Two arms join the handle of a pool robot to its pivots, which makes 16,000 a year. Take depths from the robot's centre plane and heights from the pivot axis. The pivot's journal leaves the shell at depth 191, tapers from 11.4 to 11.0 mm by depth 209.5, and goes on as a 7 mm tip to 218.6, where a screw holds an 11 mm washer. The arm turns on it and must be able to slide 5 mm inward when the handle is set diagonally, which also turns arm and journal sideways by up to 14° to the shell. Round the journal the shell has a border sunk by 2 mm, 19 mm high at its floor. At height 199 it closes the open end of an oval float housing, 103 x 61 mm, which ends at depth 215; the float inside reaches 220.4. The handle's lug offers two screw holes for 3.5 mm screws at height 160, 12.5 mm either side of the middle, on a face at depth 203. Each arm carries 128 N when the flooded robot is lifted, outdoors and in chlorinated water.

One moulding can be lever, hub and end cap together, so the housing needs no separate lid. ASA suits the sun.

The cap reaches 12 mm over the housing with about 0.2 mm of play, which carries the lift on a long edge instead of on the screws. Its inner face is at depth 220.5, just clear of the float. Two 7.2 mm bosses take the screws from inside, where they are hidden.

The stem is a shell of 2.5 mm with three ribs, open toward the robot, and widens from the hub to the cap. Its outer face is at depth 223.

The hub's bore starts at 11.7 mm for the thick journal, then steps to 8.2 mm round the tip, so only the thick part carries load. The hub begins at depth 197.8, which leaves 6.8 mm to the shell for the 5 mm slide. At 14° the edge of its 16 mm boss dips 0.7 mm into the sunk border, and stays 1.3 mm clear of the floor, or 0.5 mm when the handle is pushed to one side until the bore's step meets the journal's. The washer sits in a recess below the outer face.

CAD program (build123d, mm):

```python
"""Handle arm. Height runs along y and depth along z, so names that end in _Y are depths."""

import math
from build123d import *

DRAFT = 0.6
ARM_L = 199
OVAL_W = 103
OVAL_T = 61
CAP_Y = 203
HOUSING_END_Y = 215
ARM_Y = 223
CAP_WALL, ARM_WALL, HUB_D, NECK_W, ARM_EDGE = 2, 2.5, 24, 46, 4
ARM_SCREW_X = 12.5
ARM_SCREW_DROP = 39
JOURNALS = (11.4, 7)
JOURNAL_END_Y = 218.6
HUB_Y = 197.8
PIVOT_WASHER = (3.7, 11, 0.8)
CUT = Mode.SUBTRACT


def tan(degrees):
    return math.tan(math.radians(degrees))


def rect(w, h, r=0, at=(0, 0)):
    return [(at[0] + sx * w / 2, at[1] + sy * h / 2, r) for sx, sy in ((1, -1), (1, 1), (-1, 1), (-1, -1))]


def oval(w, h, at=(0, 0)):
    return rect(w, h, min(w, h) / 2, at)


def both(half):
    """A symmetric outline from its right half."""
    return half + [(-p[0], *p[1:]) for p in half[::-1] if p[0]]


def outline(points, inset=0, z=0):
    """A closed wire through corners (x, y) or (x, y, radius), moved inward by inset."""
    spots = [Vector(p[0], p[1], z) for p in points]
    sense = math.copysign(1, sum(a.cross(b).Z for a, b in zip(spots, spots[1:] + spots[:1])))
    corners = []
    for k, p in enumerate(spots):
        u, v = (p - spots[k - 1]).normalized(), (spots[(k + 1) % len(spots)] - p).normalized()
        turn = math.atan2(u.cross(v).Z, u.dot(v))
        p = p + Vector(0, 0, sense).cross(u + v) * (inset / (1 + u.dot(v)))
        r = points[k][2] if len(points[k]) > 2 else 0
        r = max(r - inset * math.copysign(1, turn * sense), 0.2) if r else 0
        reach = r * math.tan(abs(turn) / 2)
        corners.append((p - u * reach, p + (v - u).normalized() * (r / math.cos(turn / 2) - r) if r else None, p + v * reach))
    edges = []
    for (a, middle, b), (c, _, _) in zip(corners, corners[1:] + corners[:1]):
        edges += [Edge.make_three_point_arc(a, middle, b)] if middle else []
        edges += [Edge.make_line(b, c)] if (c - b).length > 1e-4 else []
    return Wire(edges)


def prism(points, z0, z1, draft=0, inset=0):
    """An outline extruded from z0 to z1, narrowing on the way by its draft."""
    if not draft:
        return Solid.extrude(Face(outline(points, inset, z0)), (0, 0, z1 - z0))
    return Solid.make_loft([outline(points, inset, z0), outline(points, inset + abs(z1 - z0) * tan(draft), z1)], ruled=True)


def peg(d, z0, z1, draft=0, at=(0, 0)):
    """A round pin or hole from z0 to z1, narrowing on the way by its draft."""
    base, length = Plane((*at, z0), x_dir=(1, 0, 0), z_dir=(0, 0, z1 - z0)), abs(z1 - z0)
    return Solid.make_cone(d / 2, d / 2 - length * tan(draft), length, base) if draft else Solid.make_cylinder(d / 2, length, base)


def span(x0, x1, y0, y1, r=0):
    return rect(abs(x1 - x0), abs(y1 - y0), r, ((x0 + x1) / 2, (y0 + y1) / 2))


def eased(solid, z, radius):
    """The solid with the edges of its face at z rounded."""
    return solid.fillet(radius, [e for e in solid.edges() if all(abs((e @ t).Z - z) < 1e-3 for t in (0, 0.5, 1))])


face, parting, cap = ARM_Y - ARM_WALL, ARM_Y - ARM_EDGE, oval(OVAL_W, OVAL_T, (0, ARM_L))
neck = ARM_L - OVAL_T / 2 - CAP_WALL
stem = both([(HUB_D / 2 - 0.7, -HUB_D / 2, HUB_D / 2 - 0.2), (NECK_W / 2 - 0.5, neck - 3, 9), (NECK_W / 2 + 11, neck + 10)])
back = Plane.YZ * prism([(HUB_D / 2, CAP_Y - 20), (neck, CAP_Y - 20), (neck, CAP_Y), (HUB_D / 2, CAP_Y + 9), (-HUB_D, CAP_Y + 9), (-HUB_D, CAP_Y - 19)], -OVAL_W, OVAL_W)
with BuildPart() as arm:
    add([eased(prism(stem, parting, ARM_Y, 2), ARM_Y, 1.5), prism(stem, parting, CAP_Y, DRAFT)])
    add(prism(stem, CAP_Y, face, DRAFT, ARM_WALL), mode=CUT)
    # ribs and two ring bosses on the inner side
    add([prism(span(x - 0.8, x + 0.8, start, neck + 3), face, CAP_Y, DRAFT) for x, start in ((-6, 8), (0, 9), (6, 8))])
    for x in (-6, 6):
        add(peg(7.4, face, CAP_Y, DRAFT, (x, 80)))
        add(peg(4.4, face, CAP_Y, -DRAFT, (x, 80)), mode=CUT)
    add(back, mode=CUT)
    # bosses for the screws through the handle's lug
    for x in (-ARM_SCREW_X, ARM_SCREW_X):
        add(peg(7.2, face, CAP_Y, DRAFT, (x, ARM_L - ARM_SCREW_DROP)))
        add(peg(2.95, CAP_Y, face, DRAFT, (x, ARM_L - ARM_SCREW_DROP)), mode=CUT)
    # end cap of the float housing
    add([eased(prism(cap, parting, ARM_Y, 2, -CAP_WALL - 0.3), ARM_Y, ARM_EDGE - 0.2), prism(cap, parting, CAP_Y, DRAFT, -CAP_WALL - 0.3)])
    add([prism(cap, CAP_Y, HOUSING_END_Y, DRAFT, -0.28), prism(cap, HOUSING_END_Y, face, 10, 1)], mode=CUT)
    # hub; it stands off the shell, as it slides 5 mm inward on its journal when the handle is set diagonally
    add(peg(HUB_D - 0.6, face, HUB_Y + 2.5, DRAFT))
    add(peg(HUB_D - 5, HUB_Y, face, DRAFT), mode=CUT)
    add(peg(16, face, HUB_Y, DRAFT))
    with PolarLocations(0, 4, 45):
        add(prism(span(7, 10.2, -0.8, 0.8), face, HUB_Y + 3, DRAFT))
    add([peg(JOURNALS[0] + 0.3, HUB_Y, JOURNAL_END_Y - 3, DRAFT), peg(JOURNALS[0] + 1.3, HUB_Y, HUB_Y + 0.6, 45), peg(JOURNALS[1] + 1.2, HUB_Y, ARM_Y),
         peg(PIVOT_WASHER[1] + 0.9, ARM_Y, JOURNAL_END_Y - 0.2, 2)], mode=CUT)

result = arm.part
```
